Body of a light three-jaw air gripper; 600 a year. Heights are from the mounting face, radii from the axis.

- Three steel jaws at 90, 210 and 330°: flange 13.92 × 7.92 mm, neck 7.7, underside at 28. They slide 8 mm; open, their shoulders start at radius 12.5. Each bears 15 Nm.
- Piston: 32.8 mm, sealed in a 33 mm bore, faces sweeping heights 6 to 19, 8 bar.
- Rod bush: 13.03 mm, pressed in from below, flange top at 19.5, end at 24.5.
- Wedge: 29 mm across, three arms 7.6 wide, heights 24.8 to 40.7, inserted from above.
- Adapter: three screws on a 42 mm circle at 30, 150 and 270°, M5 from below or M4 from above; two 3 mm dowels on the same circle at 235 and 355°.
- Covers seat at 2.4 and 41.
- Air: from the adapter through two M3 ports in the mounting face, 20.2 mm out towards 150° and 6 mm to either side, each sealed by a 3 × 1 mm O-ring; or from hoses through M5 side ports at 150°.
- Two M8 switches, upright at radius 27.7 under the jaws at 90 and 210°. Each senses a steel cam in its jaw, with a foot 7 mm wide whose underside runs at 27.84; round the cam the jaw is relieved to 29.04.
- Room: 90 mm circle.

Low mass and sliding steel jaws lead to 6061-T6, hard anodised. The bore is turned before coating and polished after it; the rest is milled from bar, since 600 a year does not repay a casting tool.

The T-guides are 14 × 8 mm, with 0.08 mm of play before the coat. Arms reach 34.2 mm from the axis, so an open jaw keeps 34.2 − 12.5 = 21.7 mm of guide. At 28 mm wide they leave 7 mm walls beside the guide, and 5 mm of metal lies over the jaw's shoulders. The 8 mm neck lets the wedge's arms drop in.

A 5 mm roof separates cylinder and wedge, and takes the bush. Air enters the bore through 1.5 mm holes in undercuts 33.5 mm across, so the piston seal meets no edge.

The mounting holes have a 4.2 mm core that passes M4 screws, with an M5 thread from below. Ledges at 29.5 mm take the M4 heads. The switch seats end on shoulders at 27 mm.

The model, in build123d:

```python
"""Housing."""

from math import cos, radians, sin, sqrt, tan
from build123d import *

ARMS = (90, 210, 330)
FLATS = (30, 150, 270)
SENSOR_ARMS = ARMS[:2]
SWITCH_FLAT, PORT_FLAT, PLATE_FLAT = FLATS
STROKE = 8  # of each jaw, and of the piston
EDGE = 0.4  # chamfer of outside edges
LEAD = 0.3  # lead-in of seats and spigots
MOUTH = 0.2  # countersink of small holes
PITCH = {2: 0.4, 2.5: 0.45, 3: 0.5, 4: 0.7, 5: 0.8}  # ISO metric coarse
DRILL_POINT = 140
HEIGHT = 41
ARM_R, ARM_W, ARM_Z, ARM_BLEND = 34.2, 28, 24, 14
FLAT_R, FLAT_W, FACET_ANGLE, FACET_ROUND = 25, 18.6, 24, 4
FOOT_R = 24.8
PAD_R, PAD_W, PAD_BLEND = 27.2, 20, 5.5
PAD_Z = {arm: 11.5 if arm in SENSOR_ARMS else 16.5 for arm in ARMS}
LEDGE_Z, WALL_ANGLE, NOTCH_W = 29.5, 17, 7.5
MOUNT_R = 21  # ISO 4762 M4 from above
MOUNT_THREAD, MOUNT_DEPTH = 5, 10  # or M5 from below
DOWEL_ANGLES = (235, 355)
DOWEL_D = 3
DOWEL_DRILLED = 4.5
END_SPAN, END_PITCH, END_THREAD, END_DOWEL, END_DEPTH = 21, 5.5, 2.5, 2.5, 5  # holes for a dust cover
END_Z = (ARM_Z + HEIGHT) / 2
SENSOR_R, SENSOR_D = 27.7, 8.2  # seat for a flush M8 inductive switch of 1.5 mm range
SENSOR_Z, SENSOR_WINDOW = 27, 6.5  # the switch's rim stops on a shoulder, 0.8 under the cam and 2 under the jaw
CLAMP_SPAN, CLAMP_Z, CLAMP_THREAD, CLAMP_DEPTH = 13, 17, 3, 5
C_SLOT_SPAN, C_SLOT_R, C_SLOT_D, C_SLOT_W = 14, 22.8, 4.2, 3  # two 4 mm C-slots for magnetic switches
POST_R, POST_D, POST_DEPTH = 13.3, 5, 10  # pockets for the spring posts of a push plate
GUIDE_W, GUIDE_Z, GUIDE_H, NECK_W, FLOOR_RELIEF = 14, 28, 8, 8, 0.5
BORE = 33  # H7, before the hard coat; polished after it
BOTTOM_Z, ROOF_T = 5.5, 5  # top of the rear cover, and the wall over the bore
PISTON_T = 5
END_GAP = 0.5
ROOF_Z = BOTTOM_Z + PISTON_T + 2 * END_GAP + STROKE
CHAMBER_Z = ROOF_Z + ROOF_T
CHAMBER_R, CHAMBER_D, CHAMBER_CORNER = 22, 13.5, 3.2  # room for the wedge
BORE_LEAD, BORE_MOUTH = 0.8, 0.4  # the mouth is wider than the seals that go in
UNDERCUT_D, UNDERCUT_W, UNDERCUT_RAMP = 33.5, 1.6, 0.45  # the air holes end in undercuts, so that no seal touches their edges
BUSH_SEAT_D = 13
PORT_SPAN = 12
OPEN_PORT = (-PORT_SPAN / 2, 7, 5.8)  # under the piston
CLOSE_PORT = (PORT_SPAN / 2, 17.5, 18.7)  # over the piston
PORTS = (OPEN_PORT, CLOSE_PORT)
PORT_THREAD, PORT_DEPTH, PORT_FLOOR_R, JET_D = 5, 4.5, 18, 1.5  # for fittings with studs up to 4 long
SPOT_D, SPOT_R = 8.5, 24.7
FEED_R, FEED_THREAD, FEED_DEPTH = 20.2, 3, 4.5
FEED_SEAT_D = 4.9
FEED_SEAT_DEPTH = 0.8
REAR_D, REAR_Z, REAR_SEAT_Z, REAR_GAP = 34.8, 0.2, 2.4, 0.1
EAR_ANGLES, EAR_R, EAR_D, EAR_BLEND = tuple(arm - 20 for arm in ARMS), 20, 9, 2.2
REAR_SCREW = 3
REAR_SCREW_L = 8
COVER_T = 2
COVER_SCREW_R, COVER_SCREW_SPAN = 13.8, 13.8
COVER_SCREW = 2.5
COVER_SCREW_L = 5
BASE = (Align.CENTER, Align.CENTER, Align.MIN)
HANGING = (Align.CENTER, Align.CENTER, Align.MAX)
FLIP = Rot(180, 0, 0)


def at(angle, r, side=0.0):
    """The point r along the direction angle, and side to the left of it."""
    a = radians(angle)
    return r * cos(a) - side * sin(a), r * sin(a) + side * cos(a)


def facing(angle, r, z=0.0):
    """The upright plane that looks outward at r: x to the side, y up."""
    return Plane((*at(angle, r), z), x_dir=(*at(angle, 0, 1), 0), z_dir=(*at(angle, 1), 0))


def corners(sketch, *points):
    """The sketch's corners that lie as far from the axis as one of the points."""
    return [v for v in sketch.vertices() if any(abs(Vector(v).length - Vector(*p).length) < 1e-4 for p in points)]


def three_arms(*half):
    """Corner points round all three arms, from the (r, side) points of one half arm, tip first."""
    return [at(arm, r, side) for arm in ARMS for r, side in [(r, -s) for r, s in half[::-1]] + list(half)]


def tap_drill(thread):
    return round(thread - PITCH[thread], 2)


def drill_depth(thread, depth):
    """The tap drill runs on past the thread, for the tap's lead."""
    return depth + 1.6 * PITCH[thread]


def point_length(d):
    return d / 2 / tan(radians(DRILL_POINT / 2))


def turned(*profile):
    """A body of revolution about z, from (radius, height) points."""
    with BuildPart() as body:
        with BuildSketch(Plane.XZ):
            Polygon(*profile, align=None)
        revolve(axis=Axis.Z)
    return body.part


def drilled_hole(d, depth, mouth=MOUTH):
    r = d / 2
    rim = [(r + mouth, 0), (r, -mouth)] if mouth else [(r, 0)]
    return turned((0, 0), *rim, (r, -depth), (0, -depth - point_length(d)))


def tapped_hole(thread, depth, drilled=None, mouth=MOUTH):
    r, core, end = thread / 2, tap_drill(thread) / 2, drilled or drill_depth(thread, depth)
    rim = [(r + mouth, 0), (r, -mouth)] if mouth else [(r, 0)]
    return turned((0, 0), *rim, (r, -depth), (core, -depth), (core, -end), (0, -end - point_length(2 * core)))


def edge_break(plane, length, size=EDGE):
    """What a chamfer takes off the edge that runs along the plane's x axis."""
    with BuildPart() as cut:
        with Locations(plane):
            Box(length, size * sqrt(2), size * sqrt(2), rotation=(45, 0, 0))
    return cut.part


ARM_ROOT_R = (FLAT_R - ARM_W / 2 * sin(radians(60))) / cos(radians(60))  # an arm's side meets the flat
ARM_STRAIGHT_R = ARM_ROOT_R + ARM_BLEND * tan(radians(15))
LEDGE_W = 2 * (at(60, ARM_ROOT_R, -ARM_W / 2)[1] - ARM_BLEND * tan(radians(15)))
COVER_SCREWS = [at(flat, COVER_SCREW_R, side * COVER_SCREW_SPAN / 2) for flat in FLATS for side in (-1, 1)]
COVER_THREAD_DEPTH = COVER_SCREW_L - COVER_T + 0.75
REAR_THREAD_DEPTH = REAR_SCREW_L - (REAR_SEAT_Z - REAR_Z) + 1


def bore_wall():
    """(radius, height) points from the bore's mouth to its roof, with an undercut at each air hole."""
    r, wide = BORE / 2, UNDERCUT_D / 2
    low, high, upper = OPEN_PORT[2] - UNDERCUT_W / 2, OPEN_PORT[2] + UNDERCUT_W / 2, CLOSE_PORT[2] - UNDERCUT_W / 2
    return [(r + BORE_MOUTH, REAR_SEAT_Z), (r, REAR_SEAT_Z + BORE_LEAD), (r, low - UNDERCUT_RAMP), (wide, low), (wide, high), (r, high + UNDERCUT_RAMP),
            (r, upper - UNDERCUT_RAMP), (wide, upper), (wide, ROOF_Z)]


def body_outline():
    """The cylinder body with its three pads: flat, facet, blend, pad."""
    shoulder = at(60, FLAT_R, -FLAT_W / 2)
    root = (shoulder[0] + (shoulder[1] - PAD_W / 2) * tan(radians(60 - FACET_ANGLE)), PAD_W / 2)
    with BuildSketch() as outline:
        Polygon(*three_arms((ARM_R, PAD_W / 2), root, shoulder), align=None)
        fillet(corners(outline, root), PAD_BLEND)
        fillet(corners(outline, shoulder), FACET_ROUND)
        with PolarLocations(PAD_R + ARM_W / 2, 3, ARMS[0]):
            Rectangle(ARM_W, ARM_W, mode=Mode.SUBTRACT)
    return outline.sketch


def band_outline():
    """The arms under the ledges, where they blend into the flats."""
    root = (ARM_ROOT_R, ARM_W / 2)
    with BuildSketch() as outline:
        Polygon(*three_arms((ARM_R, ARM_W / 2), root), align=None)
        fillet(corners(outline, root), ARM_BLEND)
    return outline.sketch


def head_outline(notched=True):
    """The arms over the ledges: a shallow vee between two arms, notched for the mounting screw."""
    bend = (ARM_STRAIGHT_R - ARM_BLEND * tan(radians(30 - WALL_ANGLE) / 2), ARM_W / 2)
    r, side = at(-60, *bend)
    valley = r + side * tan(radians(WALL_ANGLE))
    with BuildSketch() as outline:
        points = three_arms((ARM_R, ARM_W / 2), bend)
        Polygon(*[p for k, arm in enumerate(ARMS) for p in points[4 * k:4 * k + 4] + [at(arm + 60, valley)]], align=None)
        fillet(corners(outline, bend), ARM_BLEND)
        if notched:
            with PolarLocations(MOUNT_R + NOTCH_W / 2, 3, FLATS[0]):
                SlotCenterToCenter(NOTCH_W, NOTCH_W, mode=Mode.SUBTRACT)
    return outline.sketch


def rear_outline(gap=0.0):
    """The rear cover's flange with its three ears; with a gap, the recess that takes it."""
    with BuildSketch() as outline:
        Circle(REAR_D / 2 + gap)
        with PolarLocations(EAR_R, 3, EAR_ANGLES[0]):
            Circle(EAR_D / 2 + gap)
        fillet([v for v in outline.vertices() if abs(Vector(v).length - REAR_D / 2 - gap) < 1e-4 and abs(v.Y) > 1e-4], EAR_BLEND - gap)
    return outline.sketch


with BuildPart() as housing:
    # Cylinder body, with a pad under each arm
    extrude(body_outline(), amount=ARM_Z)
    for arm in ARMS:
        with BuildSketch(facing(arm, FOOT_R)):
            Rectangle(ARM_W, 2 * PAD_Z[arm])
        extrude(amount=PAD_R - FOOT_R, mode=Mode.SUBTRACT)
    with Locations([at(arm, SENSOR_R) for arm in SENSOR_ARMS]):
        Cylinder(SENSOR_D / 2, ARM_Z, align=BASE, mode=Mode.SUBTRACT)
    chamfer(housing.faces().sort_by(Axis.Z)[0].edges(), EDGE)

    # Arms and ledges
    extrude(Plane.XY.offset(ARM_Z) * band_outline(), amount=LEDGE_Z - ARM_Z)
    extrude(Plane.XY.offset(LEDGE_Z) * head_outline(), amount=HEIGHT - LEDGE_Z)
    chamfer(housing.faces().sort_by(Axis.Z)[-1].edges(), EDGE)
    for arm, flat in zip(ARMS, FLATS):
        add(edge_break(facing(flat, FLAT_R, LEDGE_Z), LEDGE_W), mode=Mode.SUBTRACT)
        add(edge_break(facing(arm, PAD_R, PAD_Z[arm]), PAD_W + 1), mode=Mode.SUBTRACT)
        add(edge_break(facing(arm, ARM_R, ARM_Z), ARM_W), mode=Mode.SUBTRACT)
        for side in (-1, 1):
            middle = (*at(arm, (ARM_R + ARM_STRAIGHT_R) / 2, side * ARM_W / 2), ARM_Z)
            add(edge_break(Plane(middle, x_dir=(*at(arm, 1), 0)), ARM_R - ARM_STRAIGHT_R), mode=Mode.SUBTRACT)

    # T-guides, with a lead-in at each mouth
    for arm in ARMS:
        with BuildSketch(facing(arm, 0)):
            with Locations((0, GUIDE_Z)):
                Rectangle(GUIDE_W, GUIDE_H, align=(Align.CENTER, Align.MIN))
            with Locations((0, GUIDE_Z - FLOOR_RELIEF)):
                Rectangle(NECK_W, HEIGHT, align=(Align.CENTER, Align.MIN))
        extrude(amount=ARM_R, mode=Mode.SUBTRACT)
        for side in (-1, 1):
            middle = (*at(arm, ARM_R, side * GUIDE_W / 2), GUIDE_Z + GUIDE_H / 2)
            add(edge_break(Plane(middle, x_dir=(0, 0, 1), z_dir=(*at(arm, 1), 0)), GUIDE_H - 1, LEAD), mode=Mode.SUBTRACT)

    # Wedge chamber
    with BuildSketch(Plane.XY.offset(CHAMBER_Z)):
        Circle(CHAMBER_D / 2)
        with PolarLocations(CHAMBER_R / 2, 3, ARMS[0]):
            RectangleRounded(CHAMBER_R, NECK_W, CHAMBER_CORNER)
    extrude(amount=HEIGHT, mode=Mode.SUBTRACT)

    # Rear cover's recess, cylinder bore, and the rod bush's seat
    extrude(rear_outline(REAR_GAP), amount=REAR_SEAT_Z, mode=Mode.SUBTRACT)
    seat = BUSH_SEAT_D / 2
    add(turned((0, REAR_SEAT_Z), *bore_wall(), (seat + LEAD, ROOF_Z), (seat, ROOF_Z + LEAD), (seat, CHAMBER_Z), (0, CHAMBER_Z)), mode=Mode.SUBTRACT)

    # Holes in the mounting face
    with Locations([Pos(*at(flat, MOUNT_R), 0) * FLIP for flat in FLATS]):
        add(tapped_hole(MOUNT_THREAD, MOUNT_DEPTH, LEDGE_Z), mode=Mode.SUBTRACT)
    with Locations([Pos(*at(angle, MOUNT_R), 0) * FLIP for angle in DOWEL_ANGLES]):
        add(drilled_hole(DOWEL_D, DOWEL_DRILLED), mode=Mode.SUBTRACT)
    with Locations([Pos(*at(angle, EAR_R), REAR_SEAT_Z) * FLIP for angle in EAR_ANGLES]):
        add(tapped_hole(REAR_SCREW, REAR_THREAD_DEPTH), mode=Mode.SUBTRACT)

    # Holes in the top face and the ledges
    with Locations([(*p, HEIGHT) for p in COVER_SCREWS]):
        add(tapped_hole(COVER_SCREW, COVER_THREAD_DEPTH), mode=Mode.SUBTRACT)
    with Locations([(*at(flat, POST_R), HEIGHT) for flat in FLATS]):
        add(drilled_hole(POST_D, POST_DEPTH), mode=Mode.SUBTRACT)
    with Locations([(*at(flat, MOUNT_R), LEDGE_Z) for flat in FLATS]):
        add(drilled_hole(tap_drill(MOUNT_THREAD), 1), mode=Mode.SUBTRACT)

    # Holes in the arm ends
    for arm in ARMS:
        with Locations(facing(arm, ARM_R, END_Z)):
            with GridLocations(END_SPAN, 2 * END_PITCH, 2, 2):
                add(tapped_hole(END_THREAD, END_DEPTH, mouth=0), mode=Mode.SUBTRACT)
            with GridLocations(END_SPAN, 0, 2, 1):
                add(drilled_hole(END_DOWEL, END_DEPTH, 0), mode=Mode.SUBTRACT)

    # Sensor seats end at a shoulder, with a window through the guide's floor; two threads take the user's clamp
    for arm in SENSOR_ARMS:
        with Locations((*at(arm, SENSOR_R), ARM_Z)):
            Cylinder(SENSOR_D / 2, SENSOR_Z - ARM_Z, align=BASE, mode=Mode.SUBTRACT)
            Cylinder(SENSOR_WINDOW / 2, GUIDE_Z - ARM_Z, align=BASE, mode=Mode.SUBTRACT)
        with Locations(facing(arm, PAD_R, CLAMP_Z)):
            with GridLocations(CLAMP_SPAN, 0, 2, 1):
                add(tapped_hole(CLAMP_THREAD, CLAMP_DEPTH), mode=Mode.SUBTRACT)

    # C-slots, open at both ends
    with BuildSketch(Plane.XY.rotated((0, 0, SWITCH_FLAT))):
        with Locations([(C_SLOT_R, side * C_SLOT_SPAN / 2) for side in (-1, 1)]):
            Circle(C_SLOT_D / 2)
            Rectangle(C_SLOT_D, C_SLOT_W, align=(Align.MIN, Align.CENTER))
    extrude(amount=HEIGHT, mode=Mode.SUBTRACT)

    # Air: each bottom port rises into a side port, and a small hole leads on into the bore
    for side, port_z, jet_z in PORTS:
        with Locations(facing(PORT_FLAT, SPOT_R)):
            with Locations((side, port_z)):
                Cylinder(SPOT_D / 2, 1, align=BASE, mode=Mode.SUBTRACT)
                Cylinder(PORT_THREAD / 2, PORT_DEPTH, align=HANGING, mode=Mode.SUBTRACT)
                Cylinder(tap_drill(PORT_THREAD) / 2, SPOT_R - PORT_FLOOR_R, align=HANGING, mode=Mode.SUBTRACT)
            with Locations((side, jet_z)):
                Cylinder(JET_D / 2, SPOT_R - BORE / 2 + 2, align=HANGING, mode=Mode.SUBTRACT)
        with Locations(Pos(*at(PORT_FLAT, FEED_R, side), 0) * FLIP):
            add(tapped_hole(FEED_THREAD, FEED_DEPTH, port_z), mode=Mode.SUBTRACT)
            Cylinder(FEED_SEAT_D / 2, FEED_SEAT_DEPTH, align=HANGING, mode=Mode.SUBTRACT)

result = housing.part
```
